Please design the rear end frame of a small stepper motor with a 56 mm square frame. It closes the motor and holds the shaft's tail radially; the working thrust is taken elsewhere. Zero is the stator's rear face.

The stator's bore is 35 mm and the rotor's air gap only 0.05 mm. A 22 x 7 mm bearing starts 0.5 mm behind zero and must float lengthwise, with a spring washer at 1.2 mm working height and a 0.2 mm shim behind it. Four M3 screws, one a side pinwheel-wise, 16 mm along and 24.6 mm out, the top one left of the middle seen from behind, arrive from the front and reach 4.3 mm past zero. Four M4 screws with 7 mm heads, on a 47.14 mm square, fasten the motor by its front end; they and their key go in from behind, past this part's corners.

Coils, a lead board and wires stand up to 8.2 mm behind zero, from 19 mm off the axis out to the rim of an eight-sided insulator, 49.5 mm across its flats, one of them on top. The board's tab, 12.8 mm wide, reaches 27.6 mm up, and four cable cores leave there. A cover over them needs two M2 threads in the top, 9.6 mm either side, 3.3 mm back. A 4 mm hex key must reach the shaft's end. 2,000 a year.

The inside is mostly room for coils and wires, so it is cast: A380, with draft, and stock only on the front face and the seats.

With a 0.05 mm air gap, the 22 mm bearing seat and the 34.99 mm spigot that enters the stator are turned in one set-up. The spigot is 1 mm high. The seat is 8.9 mm deep, which is 0.5 + 7 + 1.2 + 0.2: bearing, spring and shim. That leaves 2.1 mm of floor in an 11 mm bell.

A groove 6 mm deep cores out the hub between seat and spigot, so the casting has no thick lump there. The coil room is eight-sided, which leaves solid corners for the M3 threads, tapped 6 mm deep. A 14 mm window in the top lets the board's tab and the cores out, with the M2 threads beside it. A 9 mm hole in the floor passes the hex key.

The model, in FreeCAD:

```python
"""Rear bell. z = 0 lies on the stack."""

import math

import FreeCAD as App
import Part
from FreeCAD import Vector

FRAME = 56
LEAD_IN = 0.5
M2 = (2, 0.4)
M3 = (3, 0.5)
BODY_L = 113
FRONT_FLANGE_T = 9
REAR_FLANGE_T = 8
TAIL = (8, 22, 7, 12.5, 17.6)
TAIL_SEAT_D = TAIL[1] + 0.005  # 22 H6: the outer ring floats
SHIM_T = 0.2
WAVE_H = 1.2
SPACER_T = 2
FRONT_BELL_L = 10
REAR_BELL_L = 11
MOTOR_STEP = 18.8  # from the axis to the walls of the corner scallops
MOTOR_STEP_R = 4.8
MOTOR_EDGE_R = 2
REAR_EDGE_R = 0.8
DRAFT_OUT, DRAFT_IN = 1.5, 3
TIE_ALONG, TIE_OUT = 16, 24.6  # a tie screw's place, along a side and out from the axis
TIE_TAP_DEPTH, TIE_DRILL_DEPTH = 6, 7.5
ROOM = 25.3  # half the width of the eight-sided room for the coil ends
ROOM_R = 2
HUB_D = 36.4
CENTRING_H, CENTRING_EDGE = 1, 0.2  # spigots in the stator's honed bore
CENTRING_D = 34.99  # js6, and square at its root, where the stator's teeth seat
HUB_GROOVE = (26.5, 31.5, 6)  # coring of the rear hub: inside, outside, depth
REAR_HOLE = 9
WINDOW_W, WINDOW_DEPTH = 14, 8  # the leads' way out of the rear bell
SHEET = 0.5
STATOR_SHEETS = 47
CAP_SHEETS = 19
ROTOR_MAGNET_T = 1.5
HOOD_SCREW_X, HOOD_SCREW_AT = 9.6, 8.8
BODY_Y = FRONT_FLANGE_T
REAR_FLANGE_Y = BODY_Y + BODY_L
MOTOR_Y = REAR_FLANGE_Y + REAR_FLANGE_T
STACK_Y = MOTOR_Y + FRONT_BELL_L
STACK_L = STATOR_SHEETS * SHEET
REAR_BELL_Y = STACK_Y + STACK_L
CAP_L = CAP_SHEETS * SHEET
ROTOR_L = 2 * CAP_L + ROTOR_MAGNET_T
ROTOR_Y = STACK_Y + (STACK_L - ROTOR_L) / 2
TAIL_Y = ROTOR_Y + ROTOR_L + SPACER_T
REAR_FLOOR = TAIL_Y + TAIL[2] + WAVE_H + SHIM_T - REAR_BELL_Y
HOOD_Y = 158
ORIGIN, UP = Vector(0, 0, 0), Vector(0, 0, 1)


def polar(radius, angle):
    return radius * math.cos(math.radians(angle)), radius * math.sin(math.radians(angle))


def turned(point, angle):
    c, s = polar(1, angle)
    return point[0] * c - point[1] * s, point[0] * s + point[1] * c


def tap_drill(thread):
    return thread[0] - thread[1]


def drill_point(diameter):
    return diameter / 2 / math.tan(math.radians(59))


TIE_SCREWS = [turned((-TIE_ALONG, TIE_OUT), 90 * k) for k in range(4)]


def half_section(points):
    """A turned piece's section from (diameter, z) corners."""
    corners = [Vector(d / 2, 0, z) for d, z in points]
    return Part.Face(Part.makePolygon(corners + corners[:1]))


def stepped_corners(width, step, step_r, edge_r):
    """Corners (x, y, radius) of a square with a rounded step in each corner, anticlockwise."""
    quarter = [(width / 2, step, edge_r), (step, step, step_r), (step, width / 2, edge_r)]
    return [(*turned((x, y), 90 * k), r) for k in range(4) for x, y, r in quarter]


def rounded_outline(corners, z=0):
    points = [Vector(x, y, z) for x, y, r in corners]
    arcs = []
    for k, (x, y, radius) in enumerate(corners):
        corner = points[k]
        back = (points[k - 1] - corner).normalize()
        ahead = (points[(k + 1) % len(points)] - corner).normalize()
        half = back.getAngle(ahead) / 2
        reach = radius / math.tan(half)
        middle = (back + ahead).normalize() * (radius / math.sin(half) - radius)
        arcs.append((corner + back * reach, corner + middle, corner + ahead * reach))
    edges = []
    for arc, following in zip(arcs, arcs[1:] + arcs[:1]):
        edges.append(Part.Arc(*arc).toShape())
        edges.append(Part.LineSegment(arc[2], following[0]).toShape())
    return Part.Wire(edges)


def octagon(half_width, radius):
    return [(*polar(half_width / math.cos(math.pi / 8), 22.5 + 45 * k), radius) for k in range(8)]


def rectangle(x0, y0, x1, y1, z):
    return Part.makePolygon([Vector(x0, y0, z), Vector(x1, y0, z), Vector(x1, y1, z), Vector(x0, y1, z), Vector(x0, y0, z)])


def edges_at(shape, z):
    return [e for e in shape.Edges if abs(e.CenterOfMass.z - z) < 1e-5]


def stepped_hole(diameter, depth, core, drill_depth):
    """A blind hole from z = 0 toward -z, drilled to core and then opened to diameter."""
    return half_section([(0, 0), (diameter, 0), (diameter, -depth), (core, -depth), (core, -drill_depth),
                         (0, -drill_depth - drill_point(core))]).revolve(ORIGIN, UP, 360)


def tapped_hole(thread, tap_depth, drill_depth):
    return stepped_hole(thread[0], tap_depth, tap_drill(thread), drill_depth)


def coil_room(z, depth):
    """The room for the coil ends round a bell's hub, sunk from z by depth (negative: toward -z)."""
    lean = abs(depth) * math.tan(math.radians(DRAFT_IN))
    grow = 2 * lean
    room = Part.makeLoft([rounded_outline(octagon(ROOM, ROOM_R), z),
                          rounded_outline(octagon(ROOM - lean, ROOM_R - lean), z + depth)], True, True)
    hub = half_section([(0, z), (HUB_D, z), (HUB_D + grow, z + depth), (0, z + depth)]).revolve(ORIGIN, UP, 360)
    room = room.cut(hub)
    return room.makeFillet(0.8, edges_at(room, z + depth))


def rear_bell_outside():
    lean = REAR_BELL_L * math.tan(math.radians(DRAFT_OUT))
    root = stepped_corners(FRAME, MOTOR_STEP, MOTOR_STEP_R, MOTOR_EDGE_R)
    end = stepped_corners(FRAME - 2 * lean, MOTOR_STEP - lean, MOTOR_STEP_R + lean, MOTOR_EDGE_R - lean)
    outside = Part.makeLoft([rounded_outline(root), rounded_outline(end, REAR_BELL_L)], True, True)
    return outside.makeFillet(REAR_EDGE_R, edges_at(outside, REAR_BELL_L))


def rear_bell_shell():
    """The rear bell behind its face, as the die forms it."""
    block = rear_bell_outside()
    room = coil_room(0, REAR_FLOOR)
    inside, outside, deep = HUB_GROOVE
    lean = 2 * deep * math.tan(math.radians(DRAFT_IN))
    groove = half_section([(inside, 0), (outside, 0), (outside - lean, deep), (inside + lean, deep)]).revolve(ORIGIN, UP, 360)
    # window for the lead board and the cable's cores
    x, y = WINDOW_W / 2, ROOM - 2
    draft = WINDOW_DEPTH * math.tan(math.radians(DRAFT_IN))
    window = Part.makeLoft([rectangle(-x, y, x, y + WINDOW_W, 0),
                            rectangle(-x + draft, y + draft, x - draft, y + WINDOW_W - draft, WINDOW_DEPTH)], True, True)
    return block.cut(room).cut(groove).cut(window)


HOOD_SCREW_Z = HOOD_Y + HOOD_SCREW_AT - REAR_BELL_Y

shell = rear_bell_shell()
hole = tapped_hole(M3, TIE_TAP_DEPTH, TIE_DRILL_DEPTH).rotated(ORIGIN, Vector(1, 0, 0), 180)
spigot = half_section([(HUB_GROOVE[1], 0), (CENTRING_D, 0), (CENTRING_D, CENTRING_EDGE - CENTRING_H), (CENTRING_D - 2 * CENTRING_EDGE, -CENTRING_H),
                       (HUB_GROOVE[1], -CENTRING_H)]).revolve(ORIGIN, UP, 360)
bore = half_section([(0, 0), (TAIL[1] + 2 * LEAD_IN, 0), (TAIL_SEAT_D, LEAD_IN), (TAIL_SEAT_D, REAR_FLOOR), (REAR_HOLE, REAR_FLOOR),
                     (REAR_HOLE, REAR_BELL_L), (0, REAR_BELL_L)]).revolve(ORIGIN, UP, 360)
bell = shell.fuse(spigot).removeSplitter().cut(bore)
for x, y in TIE_SCREWS:
    bell = bell.cut(hole.translated(Vector(x, y, 0)))
for x in (-HOOD_SCREW_X, HOOD_SCREW_X):
    bell = bell.cut(Part.makeCylinder(M2[0] / 2, FRAME / 2 - ROOM + 1.5, Vector(x, FRAME / 2, HOOD_SCREW_Z), Vector(0, -1, 0)))

result = bell.removeSplitter()
Part.show(result)
```
